Between a robot's forearm-roll reducer and its forearm sits a hollow link that turns with the forearm. Take the reducer's output face as zero. That output is Ø150 and may enter 4 mm; it has nine M10 threads on Ø112, 20 mm deep, and a Ø8 pin hole on the same circle. The fixed reducer case, Ø222, begins 7 mm behind the face; the heads of its M8 screws, on Ø205, stand 1 mm past the face. With the joint at zero, the case's zero mark lines up with the output's pin hole, and the link needs a mark to match. The forearm's flange lies at 156 mm, with a Ø149.9 spigot 4 mm long, twelve M8 screws on Ø196 that reach in 16 mm, and a Ø8 pin on that circle, 30° anticlockwise from the output's pin hole as seen from the forearm. Each pin lies midway between two screws. A Ø40 cable sleeve with a Ø35 bore needs a seat 17 mm deep on the axis, with a recess Ø45 and 1.15 mm deep at its mouth for a 1.5 mm O-ring that holds back the reducer's grease. Three M16 x 1.5 bulkhead fittings for air and signals must be reachable from outside. Bending is at most 4000 N m and torque 867 N m, in oil mist. We build 300 a year.

Every kilogram here hangs on the shoulder and elbow, so I use aluminium A356, sand cast. The inside is an open pocket that widens toward the forearm and draws without undercuts.

The middle is six-sided, about 176 mm across flats. One flat gives the three fittings a square seat, and the wall, about 15 mm thick there, holds their threads. Taken as a Ø172 tube with a Ø140 bore, it sees 4000 N m / 280,000 mm³ = 14 MPa.

A 20 mm floor carries the nine M10 screws, whose heads are reached through the pocket. The neck is Ø172 and ends 4 mm behind the output's face, so it centres on the Ø150 and runs 3 mm clear of the case and 10 mm inside the heads of its screws.

At the other end a Ø222 flange, 24 mm thick, keeps the M8 holes blind. A recess there takes the forearm's spigot.

The model, in build123d:

```python
"""J4 spacer."""

import math
from functools import cache
from types import SimpleNamespace as Sizes
from build123d import *

DRAFT, STOCK = 1.2, 3  # of the sand castings
LEAD_IN, SPOT_FACE = 0.5, 2  # chamfer at the mouth of a seat; depth of a screw's seat in a cast face
TICK_W, TICK_DEPTH, TICK_L = 2, 1, 12  # zero marks; each faces a mark on the other side of its joint
PORT_M = 16
PORT_PITCH = 1.5
SPACER_L, SPACER_AF, SPACER_NECK_D, SPACER_NECK_L, SPACER_FLOOR = 156, 176, 172, 11, 20
SPACER_PORTS = (52, 80, 108)  # user air and signals
JOINT_D = 222
JOINT_T = 24
JOINT_PCD = 196
JOINT_N = 12
SPIGOT_D = 150
SPIGOT_L = 4
JOINT_DOWEL, JOINT_DOWEL_AT = 8, 30  # its diameter and its angle
RECESS = 4  # a carrier's pilot goes so far into its link
R4 = Sizes(name="hollow cycloidal reducer, size 50C, 32.54 to 1, 490 N m", ratio=32.54, rated=490, grams=(6900, 230, 35, 4100, 850, 240, 700),
           flange=222, pilot=188, length=82, front=7, seat=70, gap=7, edge=0.5, sunk=0, tick=0, case_pcd=205, case_n=(0, 45, 75, 105, 135, 180, 225, 255, 285, 315), case_m=8, case_screw=80,
           carrier=150, plate=24, bore=41, sun=50, out_pcd=112, out_n=9, out_m=10, out_screw=35, out_depth=20, dowel=8, dowel_at=0)
FACE_CORD, FACE_RECESS = 1.5, 1.15  # the O-ring round the sleeve: its cord, and the depth of its recess
SLEEVE4 = Sizes(d=40, wall=2.5, start=17, end=-140, lead=1.6)
PITCH = {3: 0.5, 4: 0.7, 5: 0.8, 6: 1, 8: 1.25, 10: 1.5, 12: 1.75, 16: 2, 20: 2.5}
CLEARANCE = {3: 3.4, 4: 4.5, 5: 5.5, 6: 6.6, 8: 9, 10: 11, 12: 13.5, 16: 17.5}
COUNTERSINK = {6: (13.44, 4)}  # ISO 10642: diameter, key
COUNTERBORE = {4: 8, 5: 10, 6: 11, 8: 15, 10: 18, 12: 20, 16: 26}


def facing(origin, normal, x=(1, 0, 0)):
    return Plane(origin=origin, x_dir=x, z_dir=normal)


def flipped(plane):
    return facing(plane.origin, -plane.z_dir, plane.x_dir)


XY = Plane.XY


def polar(r, angle, about=(0, 0)):
    return about[0] + r * math.cos(math.radians(angle)), about[1] + r * math.sin(math.radians(angle))


def ring(pcd, n):
    """n evenly spaced spots, or one at each of the angles n."""
    return [polar(pcd / 2, angle) for angle in (n if isinstance(n, tuple) else (360 * (k + 0.5) / n for k in range(n)))]


def corners(points):
    """The corner circles of a polygon (x, y, radius), taken anticlockwise; a hollow corner's radius is negative."""
    circles = []
    for before, point, after in zip(points[-1:] + points, points, points[1:] + points[:1]):
        here, r = Vector(*point[:2]), point[2] if len(point) > 2 else 0
        a, b = (Vector(*before[:2]) - here).normalized(), (Vector(*after[:2]) - here).normalized()
        centre = here + (a + b) * (r / abs(a.cross(b).Z) if r else 0)
        circles.append((centre.X, centre.Y, -r if a.cross(b).Z > 0 else r))
    return circles


def outline(circles, grow=0):
    """The face inside a band that is wrapped anticlockwise round circles (x, y, radius)."""
    circles = [(x, y, r + grow) for x, y, r in circles]
    normals = [math.degrees(math.atan2(b[1] - a[1], b[0] - a[0]) - math.acos(max(-1, min(1, round((a[2] - b[2]) / math.dist(a[:2], b[:2]), 9)))))
               for a, b in zip(circles, circles[1:] + circles[:1])]
    edges = []
    for k, (x, y, r) in enumerate(circles):
        arrive, leave, following = normals[k - 1], normals[k], circles[(k + 1) % len(circles)]
        sweep_angle = (leave - arrive) % 360 if r > 0 else -((arrive - leave) % 360)
        if r:
            edges.append(Edge.make_three_point_arc(*(polar(r, arrive + sweep_angle * t, (x, y)) for t in (0, 0.5, 1))))
        start, end = polar(r, leave, (x, y)), polar(following[2], leave, following[:2])
        if math.dist(start, end) > 1e-5:
            edges.append(Edge.make_line(start, end))
    return Face(Wire(edges))


def polygon(points):
    """A face from corners (x, y) or (x, y, radius), taken either way round."""
    area = sum(a[0] * b[1] - a[1] * b[0] for a, b in zip(points, points[1:] + points[:1]))
    return outline(corners(points if area > 0 else points[::-1]))


def turned(plane, profile):
    """A body of revolution about the plane's normal; the profile's corners are (radius, height) or (radius, height, fillet)."""
    return Solid.revolve(plane * (Plane.XZ * polygon(profile)), 360, Axis(plane.origin, plane.z_dir))


def prism(plane, face, low, high):
    return Solid.extrude(plane.offset(low) * face, plane.z_dir * (high - low))


def disc(plane, d, low, high):
    return Solid.make_cylinder(d / 2, high - low, plane.offset(low))


def lofted(sections):
    return Solid.make_loft([face.outer_wire() for face in sections], ruled=True)


def rounded_ends(solid, plane, radii):
    """Rounds the edges of the lowest and the highest face."""
    for end, radius in zip((0, -1), radii):
        if radius:
            solid = solid.fillet(radius, solid.faces().sort_by(Axis(plane.origin, plane.z_dir))[end].edges())
    return solid


def drafted(parting, circles, low, high, edges=(0, 0), draft=DRAFT):
    """An outline drawn out of the parting plane, from low to high, narrowing both ways."""
    levels = [low, 0, high] if low < 0 < high else [low, high]
    slope = math.tan(math.radians(draft))
    return rounded_ends(lofted([parting.offset(h) * outline(circles, -abs(h) * slope) for h in levels]), parting, edges)


def cone_length(width, slope):
    return width / math.tan(math.radians(slope))


def seat(plane, *steps, lead=LEAD_IN, slope=45, above=10):
    """A stepped bore into the face whose normal is the plane's: (diameter, depth) for each step, with a lead-in at its mouth."""
    r = steps[0][0] / 2
    profile, top = [(0, above), (r + lead, above), (r + lead, 0), (r, -cone_length(lead, slope))] if lead else [(0, above), (r, above)], None
    for d, depth in steps:
        profile += [(d / 2, -top), (d / 2, -depth)] if top else [(d / 2, -depth)]
        top = depth
    return turned(plane, profile + [(0, -top)])


def tick(plane, *ends):
    """A zero mark between two points of a face."""
    return prism(plane, outline([(*end, TICK_W / 2) for end in ends]), -TICK_DEPTH, 1)


def recess_d(d):
    """Of the recess for the O-ring round a pilot or sleeve of diameter d."""
    return round(d) + 2 + 2 * FACE_CORD


def sealed_seat(plane, *steps, above=10):
    """A stepped bore as in seat, with an O-ring's recess at its mouth."""
    return seat(plane, (recess_d(steps[0][0]), FACE_RECESS), lead=0, above=above) + seat(plane.offset(-FACE_RECESS), *((d, depth - FACE_RECESS) for d, depth in steps), above=0.5)


def blend(part, radius, keep=lambda edge: True):
    """Fillets the edges that the last feature made where it met the rest."""
    fillet([edge for edge in part.edges(Select.NEW) if keep(edge)], radius)


def tapped(face, spots, m, depth, through=False, pitch=None, spot=0, above=0, drilled=0):
    pitch = pitch or PITCH[m]
    return Sizes(kind="tapped", face=face, spots=spots, m=m, d=round(round((m - pitch) * 20 + 0.01) / 20, 2), depth=depth, pitch=pitch, through=through,
                 drilled=drilled or (depth if through else depth + 2 * pitch), spot=spot, above=above)


def clear(face, spots, m, depth, above=0, spot=None, d=None):
    """above: how high the metal stands over the head's seat; it is spot-faced or counterbored."""
    return Sizes(kind="clear", face=face, spots=spots, m=m, d=d or CLEARANCE[m], depth=depth, drilled=depth, through=True,
                 spot=(spot or COUNTERBORE[m]) if above else 0, above=above)


def reamed(face, spots, d, depth):
    return Sizes(kind="reamed", face=face, spots=spots, d=d, depth=depth, drilled=depth + 1, through=False, spot=0, above=0)


def cutters(holes):
    """The room that a pattern of holes takes."""
    r, top = holes.d / 2, max(holes.above, 0.5)
    mouth = holes.m / 2 if holes.kind == "tapped" else r
    profile = [(0, top), (holes.spot / 2, top), (holes.spot / 2, 0), (mouth, 0)] if holes.spot else [(0, top), (mouth, top)]
    if holes.kind == "countersunk":
        head = COUNTERSINK[holes.m][0] / 2
        profile = [(0, top), (head + top, top), (r, r - head)]
    if holes.through:
        profile += [(mouth, -holes.depth - 0.5), (0, -holes.depth - 0.5)]
    else:
        profile += [(mouth, -holes.depth), (r, -holes.depth)] if mouth > r else []
        profile += [(r, -holes.drilled), (0, -holes.drilled - 0.6 * r)]
    return [turned(holes.face.shift_origin(holes.face.from_local_coords(spot)), profile) for spot in holes.spots]


def drill(patterns):
    for holes in patterns:
        add(cutters(holes), mode=Mode.SUBTRACT)


def cut(*solids):
    for solid in solids:
        add(solid, mode=Mode.SUBTRACT)


def carrier_holes(plane, r, grip, above):
    """Holes for the screws that hold a link on a carrier whose face is the plane."""
    return clear(plane.offset(grip), ring(r.out_pcd, r.out_n), r.out_m, grip, above)


def carrier_dowel(plane, r):
    return reamed(flipped(plane), [polar(r.out_pcd / 2, -r.dowel_at)], r.dowel, r.dowel + 2)


def sleeve_seat(plane, sleeve, through):
    return sealed_seat(flipped(plane), (sleeve.d, sleeve.start), (sleeve.d - 2 * sleeve.wall, through), above=1)


SPACER_FACE = XY.offset(SPACER_L)
SPACER_PORT_FACE = facing((SPACER_AF / 2 - 2.5, 0, 0), (1, 0, 0), (0, 0, 1))
SPACER_TICK = [(SPACER_NECK_L + 4, 0), (SPACER_NECK_L + 4 + TICK_L, 0)]
SPACER_HOLES = dict(
    forearm=tapped(SPACER_FACE, ring(JOINT_PCD, JOINT_N), 8, 18),
    forearm_dowel=reamed(SPACER_FACE, [polar(JOINT_PCD / 2, JOINT_DOWEL_AT)], JOINT_DOWEL, JOINT_DOWEL + 2),
    carrier=carrier_holes(XY, R4, SPACER_FLOOR - SPOT_FACE, SPOT_FACE + 1),
    dowel=carrier_dowel(XY, R4),
    ports=tapped(SPACER_PORT_FACE, [(z, 0) for z in SPACER_PORTS], PORT_M, 19, through=True, pitch=PORT_PITCH, spot=24, above=4))


@cache
def spacer_outside():
    under = SPACER_L - JOINT_T
    with BuildPart() as spacer:
        add(turned(XY, [(0, under), (JOINT_D / 2 - 0.3, under, 2), (JOINT_D / 2 + 0.3, SPACER_L + STOCK), (0, SPACER_L + STOCK)]))
        hexagon = corners([(*polar((SPACER_AF / 2 + 1) / math.cos(math.pi / 6), 30 + 60 * k), 16) for k in range(6)])
        add(drafted(XY.offset(under + 2), hexagon, SPACER_NECK_L - under - 2, 0, (3, 0)))
        blend(spacer, 3)
        add(turned(XY, [(0, -RECESS - STOCK), (SPACER_NECK_D / 2 - 1, -RECESS - STOCK, 2), (SPACER_NECK_D / 2, SPACER_NECK_L + 1), (0, SPACER_NECK_L + 1)]))
    return spacer.part


def spacer_room():
    r = SPIGOT_D / 2 - STOCK
    return turned(XY, [(0, SPACER_FLOOR), (r - 3, SPACER_FLOOR, 5), (r + 0.5, SPACER_L + 10), (0, SPACER_L + 10)])


@cache
def make_j4_spacer():
    with BuildPart() as spacer:
        add(spacer_outside())
        cut(spacer_room())
        cut(disc(SPACER_FACE, 300, 0, 10), seat(SPACER_FACE, (SPIGOT_D, SPIGOT_L + 1)))
        neck = flipped(XY.offset(-RECESS))
        cut(disc(neck, 300, 0, 10), seat(neck, (R4.carrier, RECESS)), sleeve_seat(XY, SLEEVE4, SPACER_FLOOR + 1), tick(SPACER_PORT_FACE.offset(1), *SPACER_TICK))
        drill(SPACER_HOLES.values())
    return spacer.part


result = make_j4_spacer()
```
